A steel lid closes a 25.6 V battery whose bare terminals lie just below it. This part keeps the two from ever touching. Datum: centre of the terminal field, at the lid's underside.
- Terminals at x ±23.5 and ±70.5, y ±26 and ±90, joined by bars 20 wide. Cable lugs reach x 85.
- The highest bolt heads are 5.8 below the lid, the barrels of the cable lugs 5.
- Room sideways: walls at x −94 and +97; lid edges at y ±157.
- A foam pad, 130 × 24 and centred at x 23.5, y 0, sits under it and presses it against the lid.
- Someone may lean on the lid, and it is lifted off for service.
- 40 a year.

A short through the lid would carry the whole pack's current, so the insulation must be thick enough to survive a bolt head pressed into it. I use 4 mm insulating rubber. It leaves 1.8 mm above the bolts and 1 mm above the lugs' barrels in normal use, and if the lid is pushed down, the rubber lands on them and not the steel.

It is glued to the lid, so it can't be left out after service, and the foam's pressure helps to hold it.

The sheet is 174 × 240 mm. That covers the bars by 6.5 mm in x and 20 in y, takes in the cable lugs, and stays 7 mm or more from the walls. The foam pad passes its edge by 1.5 mm at one end, which does no harm. It is laser-cut with 4 mm corners, with no holes through which anything could touch.

The model, in CadQuery:

```python
"""Lid liner."""

import cadquery as cq

BOX_X = 90
CELL = (47, 116, 175)
PAD = 3
CLAMP_X = -BOX_X - PAD - 4 * CELL[0]
LINER, LINER_T = ((CLAMP_X + 7, -100), 120), 4


def make_lid_liner():
    """It keeps the steel lid off the poles.

    The terminal field's centre lies at x = -187, y = 0; z = 0 is the lower face, 4 below the lid.
    """
    (x0, x1), y = LINER
    return (
        cq.Workplane("XY")
        .center((x0 + x1) / 2, 0)
        .rect(x1 - x0, 2 * y)
        .extrude(LINER_T)
        .edges("|Z")
        .fillet(4)
    )


result = make_lid_liner()
```
